This brace stiffens the upper right rear corner of a printer's frame and also carries its fume filter; 40 are needed a year. It is fixed to the post's inner face and the beam's underside, which meet at a right angle and take M5 screws anywhere along lines in one common upright plane, and it has to stay between 45 mm in front of that plane, where the post's face ends, and 19 mm behind it, where the wall's trim begins. A fan of 120 x 120 x 38 mm and a round carbon drum of 120 mm, both with four M4 fixings on a 105 mm square, sit on opposite sides of it, the rear wall lies 37 mm behind the plane, and the head's 700 N peak drive force racks each corner of the back with up to 700 N x 1760 mm / 4 = 310 N m, which the bolted corner joint shares.

The corner wants a triangular web, and the filter wants a flat plate with a hole, so one sheet does both. It is 4 mm 5052-H32, laser-cut and bent, which needs no tool for 40 a year.

Two 55 mm flanges lie on post and beam. Each has three M5 holes at 80, 250 and 420 mm from the corner, so the racking moment acts over 340 mm. The flanges start 20 mm from the corner, because their bends would collide there.

The web stands 40 mm in front of the screw line. That puts the fan behind it and still leaves 35 mm between fan and rear wall for the air. The 114 mm opening keeps 56 mm of metal to the sloping edge, and the fan's body stays 66 mm from the nearer flange, which leaves room for a key. Four 4.5 mm holes let the same screws clamp fan and drum. Eight pairs of 6 mm holes are for cable ties.

CAD program (OpenSCAD, mm):

```openscad
// Filter gusset. The origin is the corner where post and beam meet, on the web's front face, 40 mm in front of the screws' plane;
// x runs down the post, y along the beam away from the post, z to the rear.

$fn = 96;

SIDES = [-1, 1];  // the two holes of a tie
CORNERS = [[-1, -1], [1, -1], [-1, 1], [1, 1]];  // of a square about its middle
CLEAR_4 = 4.5;
CLEAR_5 = 5.5;
SIZE = 2000;
HALF = SIZE / 2;
RAIL_SLOT = 55;
GUSSET_LEG = 460;
GUSSET_NIB = 20;
GUSSET_T = 4;
GUSSET_R = 5;
GUSSET_FLANGE = 55;
GUSSET_Y = 905;
GUSSET_MIDDLE = 250;
GUSSET_STRIP_HOLES = [-170, 0, 170];
GUSSET_HOLES = [for (a = GUSSET_STRIP_HOLES) GUSSET_MIDDLE + a];
GUSSET_TIES = [[40, 400], [40, 260], [90, 260], [90, 330]];  // from the post and from the beam
GUSSET_TIE_HOLE = 6;
FILTER_AT = [130, 190];
FILTER_D = 120;
FILTER_WALL = 3;
FILTER_BORE = FILTER_D - 2 * FILTER_WALL;
FILTER_HOLES = 52.5 * CORNERS;  // fan 120
TIE_BRIDGE = 15;

eps = 0.01;
bend = GUSSET_R + GUSSET_T;
row = HALF - RAIL_SLOT - GUSSET_Y;

function arc(c, r, from, to, steps = 24) =
    [for (i = [0:steps]) let (a = from + (to - from) * i / steps) c + r * [cos(a), sin(a)]];

// A hole up through a sheet that lies on z = 0.
module drill(d) {
    translate([0, 0, -eps]) cylinder(d = d, h = GUSSET_T + 2 * eps);
}

// The section of a flange with its bend and the nib that joins the plate.
module flange() {
    polygon(concat(
        [[0, GUSSET_FLANGE]],
        arc([bend, bend], bend, 180, 270),
        [[GUSSET_NIB, 0], [GUSSET_NIB, GUSSET_T]],
        arc([bend, bend], GUSSET_R, 270, 180),
        [[GUSSET_T, GUSSET_FLANGE]]
    ));
}

module make_gusset() {
    difference() {
        union() {
            linear_extrude(GUSSET_T)
                polygon([
                    [bend, GUSSET_NIB], [GUSSET_NIB, bend],
                    [GUSSET_LEG, bend], [GUSSET_LEG, GUSSET_NIB],
                    [GUSSET_NIB, GUSSET_LEG], [bend, GUSSET_LEG]
                ]);
            translate([GUSSET_NIB, 0, 0]) rotate([90, 0, 90])
                linear_extrude(GUSSET_LEG - GUSSET_NIB) flange();
            translate([0, GUSSET_LEG, 0]) rotate([90, 0, 0])
                linear_extrude(GUSSET_LEG - GUSSET_NIB) flange();
        }
        for (a = GUSSET_HOLES) {
            translate([a, 0, row]) rotate([-90, 0, 0]) drill(CLEAR_5);
            translate([0, a, row]) rotate([0, 90, 0]) drill(CLEAR_5);
        }
        for (tie = GUSSET_TIES, s = SIDES) {
            a = tie[0] + s * TIE_BRIDGE / 2;
            translate([a, tie[1], 0]) drill(GUSSET_TIE_HOLE);
            translate([tie[1], a, 0]) drill(GUSSET_TIE_HOLE);
        }
    }
}

difference() {
    make_gusset();
    translate(FILTER_AT) {
        drill(FILTER_BORE);
        for (p = FILTER_HOLES) translate(p) drill(CLEAR_4);
    }
}
```
